A powered leg's planetary gearbox has stepped planets: a large wheel and a pinion turn together, and the pinion rolls in a fixed internal gear. This part is the pinion. z runs from the output carrier's inner face.
- 18 teeth, module 1, 20°; the 84-tooth internal gear lies at z 1 to 11.5, on centres 33 mm apart.
- The large wheel has a 12 mm bore with a keyway for a 3 × 3 × 8 key. It fills z 12 to 20.4 and is timed to the pinion tooth to tooth.
- The carriers hold needle bearings without inner rings, for 8 mm, at z -8 to 0 and 21 to 29. A 0.5 mm shim lies against each carrier.
- Peak loads: 1,383 N at the internal gear, 461 N and 12.4 N m from the wheel.
- Open, greased; 24 a year.

At peak a tooth sees 1,383 / (10.5 × 0.31), about 425 MPa by the Lewis formula, so I take 16MnCr5, hobbed and case hardened. A loose pinion won't do: 18 teeth have a 15.5 mm root circle, and a 12 mm bore with a 1.4 mm keyway would leave 0.35 mm of rim. The teeth are therefore cut on the shaft. Everything beside them is thinner than the root circle, so the hob runs out freely.

The needles run straight on the journals, which are hardened and ground to 7.995 mm. The front one carries about 1.1 kN. The wheel's seat is ground to 12.025 mm for a shrink fit, which lets the pair be timed; the key only backs it up. The key seat's floor lies 4.2 mm from the axis, so it runs out over the shoulder without touching the 4 mm radius of the journal. The teeth end at z 12, and that face locates the wheel.

The model, in CadQuery:

```python
"""Small planet. z = 0 is the output carrier's inner face; the needles run on its journals."""

import math
import cadquery as cq


def polar(radius, angle):
    return radius * math.cos(math.radians(angle)), radius * math.sin(math.radians(angle))


DRAWN_CUPS = {"HN0808": (8, 12, 8, 19), "HN1010": (10, 14, 10, 23)}
SHIM = 0.5
KEY_WIDTH = 3
KEY_SEAT = 1.8
LEAD_IN = 0.3
SHRINK = 0.025
NEEDLE_PLAY = 0.005
MODULE, PRESSURE_ANGLE, TOOTH_THINNING = 1, 20, 0.04
SMALL_TEETH = 18
GEAR_GAP, SMALL_END, THRUST = 21, 12, SHIM + 0.1  # between the carriers; the small planet's teeth end here; a shim and play at each end of a planet
PLANET_JOURNAL_D, PLANET_JOURNAL, PLANET_SEAT_D = DRAWN_CUPS["HN0808"][0], 8.2, 12
PLANET_KEY = 8


def rod(*steps, bore=0, chamfer_by=LEAD_IN):
    """The profile of a stepped round piece from (diameter, from, to), with both ends chamfered."""
    points = [(d / 2, z) for d, *ends in steps for z in ends]
    (r0, z0), (r1, z1), c = points[0], points[-1], chamfer_by
    return [(bore / 2, z0), (r0 - c, z0), (r0, z0 + c), *points[1:-1], (r1, z1 - c), (r1 - c, z1), (bore / 2, z1)]


def tip_radius(teeth):
    return MODULE * (teeth / 2 + 1)


def gear(teeth, z0, z1, thinning=TOOTH_THINNING):
    """Involute teeth, one of them on +x."""
    pressure = math.radians(PRESSURE_ANGLE)
    base, tip = MODULE * teeth / 2 * math.cos(pressure), tip_radius(teeth)
    root = tip - 2.25 * MODULE
    middle = (base + tip) / 2
    pitch = 360 / teeth

    def half(r):
        roll = math.acos(min(base / r, 1))
        return math.degrees((math.pi / 2 - thinning / MODULE) / teeth + math.tan(pressure) - pressure - math.tan(roll) + roll)

    outline = cq.Workplane("XY", origin=(0, 0, z0)).moveTo(*polar(root, -half(root)))
    for k in range(teeth):
        a = k * pitch
        outline = (
            outline.lineTo(*polar(base, a - half(base)))
            .threePointArc(polar(middle, a - half(middle)), polar(tip, a - half(tip)))
            .threePointArc(polar(tip, a), polar(tip, a + half(tip)))
            .threePointArc(polar(middle, a + half(middle)), polar(base, a + half(base)))
            .lineTo(*polar(root, a + half(root)))
            .threePointArc(polar(root, a + pitch / 2), polar(root, a + pitch - half(root)))
        )
    return outline.close().extrude(z1 - z0)


def key_seat(shaft, z, length):
    floor = shaft / 2 - KEY_SEAT
    return cq.Workplane("YZ", origin=(floor, 0, z)).slot2D(length, KEY_WIDTH, 90).extrude(shaft - floor)


SMALL_PLANET = [
    (PLANET_JOURNAL_D - NEEDLE_PLAY, THRUST - PLANET_JOURNAL, THRUST),
    (PLANET_SEAT_D, THRUST, SMALL_END),
    (PLANET_SEAT_D + SHRINK, SMALL_END, GEAR_GAP - THRUST),
    (PLANET_JOURNAL_D - NEEDLE_PLAY, GEAR_GAP - THRUST, GEAR_GAP - THRUST + PLANET_JOURNAL),
]
PLANET_KEY_AT = SMALL_END + LEAD_IN + PLANET_KEY / 2
PLANET_KEY_SEAT = (PLANET_KEY_AT + KEY_WIDTH / 2, PLANET_KEY + KEY_WIDTH)  # middle and length; it runs out at the shoulder

result = (
    cq.Workplane("XZ")
    .polyline(rod(*SMALL_PLANET))
    .close()
    .revolve(360, (0, 0, 0), (0, 1, 0))
    .union(gear(SMALL_TEETH, THRUST, SMALL_END))
    .cut(key_seat(PLANET_SEAT_D, *PLANET_KEY_SEAT))
)
```
